The focus slide of a mask aligner's microscope is a brass dovetail that moves in an aluminium block. A loose strip between them is needed to set the slide's play and take up wear.

- Gap: 3.3 mm, measured square to two parallel flanks that lean 30° from the slide's depth direction.
- Depth available: from 1 to 12 mm behind the microscope's rear face.
- The block is 92 mm high. The dovetail is 120 mm long and travels ±10 mm past the strip.
- Two M4 set screws push from the block's side, at right angles to the slide's depth direction, so they meet the leaning flank at 30° off square. They lie 34 mm above and below the block's middle, at a depth of 6.5 mm. Their flat tips are 2.5 mm across.
- The strip must not travel along with the dovetail.
- Load: 100 N square to the flank, near either screw.
- Light grease, clean room air.
- 30 a year.

A slide that must run without shake needs a strip that can be pressed in by small amounts. This one is 2.98 mm thick in a 3.3 mm gap, which leaves about 0.3 mm for setting and wear. It is as long as the block, 92 mm, so it guides the dovetail over the block's full height.

The section is a parallelogram, with the long faces at the flanks' 30° and the edges cut flat at 1 and 12 mm depth to fit the groove. It is milled from stainless steel 303, which slides well on brass.

The screws meet the leaning face at an angle. On a plain face their tips would bear on one edge. Two 4.2 mm pockets with floors square to the screws prevent that, and they also keep the strip from travelling with the slide. Along the screw the load is 100 x cos 30° = 87 N, or 87/4.9 = 18 MPa under a 2.5 mm tip. The rest, 100 x sin 30° = 50 N, pushes the strip toward the microscope, and the pocket's wall, 2.4 mm deep at its deepest, takes it against the screw's side. At its thinnest, 0.88 mm of metal is left under a pocket.

The part in FreeCAD (millimetres):

```python
"""Gib."""

import math
import FreeCAD as App
import Part
from FreeCAD import Vector

RIGHT = Vector(1, 0, 0)

YOKE_H = 92
FOCUS_W = 64
DOVETAIL_NECK = 15
DOVETAIL_T = 12
GIB_T = 3
FOCUS_PLAY = 0.02
GIB_SCREWS, GIB_SEAT = [Vector(FOCUS_W / 2, 6.5, z) for z in (-34, 34)], 11  # their tips sit in the gib, and lock nuts keep the setting


def drill(shape, d, depth, points, way):
    """Holes into a face that looks along way."""
    return shape.cut([Part.makeCylinder(d / 2, depth, p, -way) for p in points])


def flank(y, out=0):
    return DOVETAIL_NECK + (y + 2 * out) * math.tan(math.radians(30))


points = [
    Vector(flank(1, FOCUS_PLAY), 1, -YOKE_H / 2),
    Vector(flank(1, GIB_T), 1, -YOKE_H / 2),
    Vector(flank(DOVETAIL_T, GIB_T), DOVETAIL_T, -YOKE_H / 2),
    Vector(flank(DOVETAIL_T, FOCUS_PLAY), DOVETAIL_T, -YOKE_H / 2),
]
gib = Part.Face(Part.makePolygon(points + points[:1])).extrude(Vector(0, 0, YOKE_H))
gib = drill(gib, 4.2, GIB_SEAT, GIB_SCREWS, RIGHT)

result = gib
Part.show(result)
```
